Beside a small conveyor, two sensors look across the belt at passing pucks, one from each side. Each needs a holder on the conveyor's side plate.

- Datum: the top edge of the side plate, which is 9.5 mm thick.
- The plate has two M3 threads in its outer face, 16 mm apart and 7 mm below the edge.
- The sensor's axis must lie 11 mm above the edge, midway between the threads and square to the plate.
- The sensor has an M12 thread, 8 mm long, with a 22 mm collar outside and a ring nut, 17 mm across and 4 mm thick, inside.
- A screw's washer leaves room only down to 15 mm below the edge.
- The sensor weighs 25 g; hands may knock it.
- 200 a year.

Everything here lies in one plane, so a flat piece of sheet does the job with no bend. It is 3.04 mm DC01, cut by laser, tumbled and powder coated. The sensor's 8 mm thread passes it and still fills the 4 mm ring nut.

The plate is 28 mm wide and 38 mm high. A 12.3 mm hole takes the sensor, with about 8 mm of steel on either side. Two 3.4 mm holes sit 18 mm below it. At that distance the ring nut clears the conveyor's top edge by 2.5 mm, and the collar clears the screw heads by almost 6 mm.

The lower edge ends 13 mm below the datum, 2 mm above the room's limit. The upper corners are rounded to 12 mm, because they stand up where hands reach over the belt.

The model, in CadQuery:

```python
"""Sensor bracket. The origin lies on the sensor's axis, z is up, and the back lies on the side plate at y = 0. The plate's top edge is at z = -11."""

import cadquery as cq

CLEAR = {3: 3.4, 4: 4.5, 5: 5.5, 6: 6.6, 8: 9, 10: 11}
SIDE_Z = (965, 1008)
LEG = (52, 72, 3.04)
SENSOR_X = 446
SENSOR_Z = 1019
SENSOR_SCREWS = (438, 454)

SENSOR_FEET = [(x, SIDE_Z[1] - 7) for x in SENSOR_SCREWS]


def make_sensor_bracket():
    z = SENSOR_FEET[0][1] - SENSOR_Z
    return (
        cq.Workplane("XZ")
        .polyline([(-14, z - 6), (14, z - 6), (14, 14), (-14, 14)])
        .close()
        .extrude(-LEG[2])
        .edges("|Y and >Z")
        .fillet(12)
        .edges("|Y and <Z")
        .fillet(2)
        .faces("<Y")
        .workplane(origin=(0, 0, 0))
        .hole(12.3)
        .faces("<Y")
        .workplane(origin=(0, 0, 0))
        .pushPoints([(x - SENSOR_X, z) for x in SENSOR_SCREWS])
        .hole(CLEAR[3])
    )


result = make_sensor_bracket()
```
